- A locating coil lies on the flat metal deck of a sewer crawler, and this part protects it from knocks and grit.
- The coil is potted, waterproof and bonded down: 144.8 long, 14.8 wide, 6.4 high, with round ends. Taking its rear end as zero, it runs forward.
- Its field, 512 Hz to 33 kHz, must get out upward.
- The deck has M3 threads on the coil's centre line, 12 mm behind its rear end and 155 mm ahead of it.
- The part lies in a channel 29 mm wide between metal rails. The channel's front end is closed and round, 180 mm ahead of the coil's rear end. A flexible lead folds down to about 9 mm above the deck and must not rub on this part.
- Water reaches all sides, to 100 m.
- 120 a year.

A metal cover would carry eddy currents and weaken the field, most of all at 33 kHz. Acetal lets it through, takes up little water and mills cleanly, so at 120 a year I cut it from plate without a mould.

Water gets in round the coil, so the cover bears no pressure difference and needs no seal. It only has to take knocks. It is 28 wide, 198 long and 8.5 high, with round ends, and leaves 0.5 mm to each rail and 1 mm to the channel's front end.

The bed underneath is 145 x 15 x 6.5 mm. That leaves a roof of 2 mm and side walls of 6.5. Both screws stand beyond the coil's ends, in solid plastic. Their heads sink into pockets 3 mm deep and clamp 5.5 mm of material. The upper edges are rounded by 1 mm.

The part in build123d (millimetres):

```python
"""Sonde cover. It stands on the deck at z = 0, with x forward; the coil's rear end is at x = -94.9."""

from functools import cache
from math import radians, sin, sqrt, tan
from build123d import *

CLEARANCE = {2: 2.4, 2.5: 2.9, 3: 3.4, 4: 4.5, 5: 5.5, 6: 6.6}  # ISO 273, medium
DRILL_POINT = 140
SONDE_X, SONDE_W, SONDE_H, SONDE_EDGE, SONDE_SCREWS, SONDE_GRIP = (-114, 84), 28, 8.5, 1, [(-107, 0), (60, 0)], 5.5
COIL_X = (-95, 50)
COIL_W = 15
COIL_H = 6.5


def trace(corners):
    """Runs (start, end, middle or None) round corners. A third number rounds the corner, or chamfers it if negative; a fourth reaches it on an arc of that radius."""
    runs, cuts = [], []
    for k, corner in enumerate(corners):
        before, here, after = (Vector(*corners[(k + step) % len(corners)][:2]) for step in (-1, 0, 1))
        size = corner[2] if len(corner) > 2 else 0
        back, on = (before - here).normalized(), (after - here).normalized()
        half = radians(back.get_angle(on)) / 2
        reach = size / tan(half) if size > 0 else -size
        middle = here + (back + on).normalized() * (size / sin(half) - size) if size > 0 else None
        cuts.append((here + back * reach, here + on * reach, middle))
    for k, (start, end, middle) in enumerate(cuts):
        last, bulge = cuts[k - 1][1], None
        if len(corners[k]) > 3:
            chord, radius = start - last, corners[k][3]
            bulge = (last + start) / 2 + chord.cross(Vector(0, 0, 1)).normalized() * (radius - sqrt(radius**2 - chord.length**2 / 4))
        runs += [(last, start, bulge), (start, end, middle)]
    return [run for run in runs if (run[1] - run[0]).length > 1e-6]


def outline(corners):
    """A sketch through the corners."""
    with BuildSketch() as sketch:
        with BuildLine():
            for start, end, middle in trace(corners):
                Line(start, end) if middle is None else ThreePointArc(start, middle, end)
        make_face()
    return sketch.sketch


def section(corners):
    """The half section (radius, height) of a round piece."""
    return Plane.XZ * outline(corners)


def both_sides(corners):
    """Half an outline, completed by its mirror image in x."""
    return corners + [(c[0], -c[1], *c[2:]) for c in reversed(corners) if c[1]]


def panel(span, width, radius, grow=0):
    """Corners of a rounded rectangle that runs from span[0] to span[1]."""
    return both_sides([(span[1] + grow, width / 2 + grow, radius + grow), (span[0] - grow, width / 2 + grow, radius + grow)])


@cache
def turned(corners):
    with BuildPart() as tool:
        revolve(section(list(corners)), Axis.Z)
    return tool.part


class Bore(BasePartObject):
    """A hole below the workplane, by its steps (diameter, depth), with a lead-in chamfer; it clears all that stands above its mouth up to above."""

    def __init__(self, *steps, lead=0, above=0, point=False):
        wall, top = [(0, above)], above
        for diameter, depth in steps:
            wall += [(diameter / 2, top), (diameter / 2, -depth)]
            top = -depth
        if lead:
            wall[1:2] = [(steps[0][0] / 2 + lead, above), (steps[0][0] / 2, above - lead)]
        wall.append((0, top - point * steps[-1][0] / 2 / tan(radians(DRILL_POINT / 2))))
        super().__init__(turned(tuple(wall)), mode=Mode.SUBTRACT)


UP = (0, 0, 1)

with BuildPart() as cover:
    extrude(outline(panel(SONDE_X, SONDE_W, SONDE_W / 2)), SONDE_H, dir=UP)
    fillet(cover.edges().group_by(Axis.Z)[-1], SONDE_EDGE)
    extrude(outline(panel(COIL_X, COIL_W, COIL_W / 2)), COIL_H, dir=UP, mode=Mode.SUBTRACT)  # bed of the coil
    with Locations((0, 0, SONDE_H)), Locations(SONDE_SCREWS):
        Bore((6.5, SONDE_H - SONDE_GRIP), (CLEARANCE[3], SONDE_H))

result = cover.part
```
